This part closes a robot's welded pedestal and carries the robot's foot. Positions are from its centre.

- Below: a box 430 mm square outside, with walls about 10 mm thick, welded on.
- Above: a foot 400 mm wide in x and 455 mm long in y. Eight M20 screws at (±160, ±160) and (±125, ±192.5) reach 23 mm below it.
- Two 12 mm dowels at (±170, 195) locate the foot.
- Eight M20 floor anchors, with 37 mm washers, are set from above before the robot arrives. They stand at (±172, ±75) and (±75, ±172).
- Worst load: 10 kN m of overturning and 5 kN m of twist.
- Indoor use; 1,500 a year.

Overturning decides the screws' pull. The arm swings right round, so the load can come from any side. A screw at (160, 160) gets 10,000,000 × 160 / 164,900 = 9.7 kN in the weaker direction and 10,000,000 × 160 / 250,625 = 6.4 kN in the other, so at worst, on the slant, √(9.7² + 6.4²) = 11.6 kN. I use 25.4 mm S235 plate, which welds to the box and takes the full 23 mm of thread, without loose nuts inside the box.

The plate is 515 mm square. That leaves about 30 mm beyond the long ends of the foot, and a 42 mm ledge outside the box for the weld.

Eight 45 mm holes let the anchors and their 37 mm washers through, and still clear the box's walls. The laser cuts these and the outline. The M20 threads are then drilled and tapped right through, and the two dowel holes are reamed, because a laser-cut edge is too rough to locate the foot.

The part in FreeCAD (millimetres):

```python
"""Top plate."""

import FreeCAD as App
import Part
from FreeCAD import Vector

TOP_SIDE, TOP_T = 515, 25.4


def grid(xs, ys):
    return [(x, y) for x in xs for y in ys]


def both(v):
    return -v, v


def discs(d, spots):
    return [Part.makeCylinder(d / 2, TOP_T, Vector(x, y, 0)) for x, y in spots]


FOOT_BOLTS = grid(both(160), both(160)) + grid(both(125), both(192.5))
FOOT_DOWELS = grid(both(170), [195])
ANCHORS = grid(both(172), both(75)) + grid(both(75), both(172))  # for the site's M20 floor anchors, inside the box: set through the top plate, retightened through hand holes in two of the box's walls

plate = Part.makeBox(TOP_SIDE, TOP_SIDE, TOP_T, Vector(-TOP_SIDE / 2, -TOP_SIDE / 2, 0))
corners = [e for e in plate.Edges if e.BoundBox.ZLength > TOP_T / 2]
plate = plate.makeFillet(4, corners)

result = plate.cut(discs(45, ANCHORS) + discs(20, FOOT_BOLTS) + discs(12, FOOT_DOWELS))
Part.show(result)
```
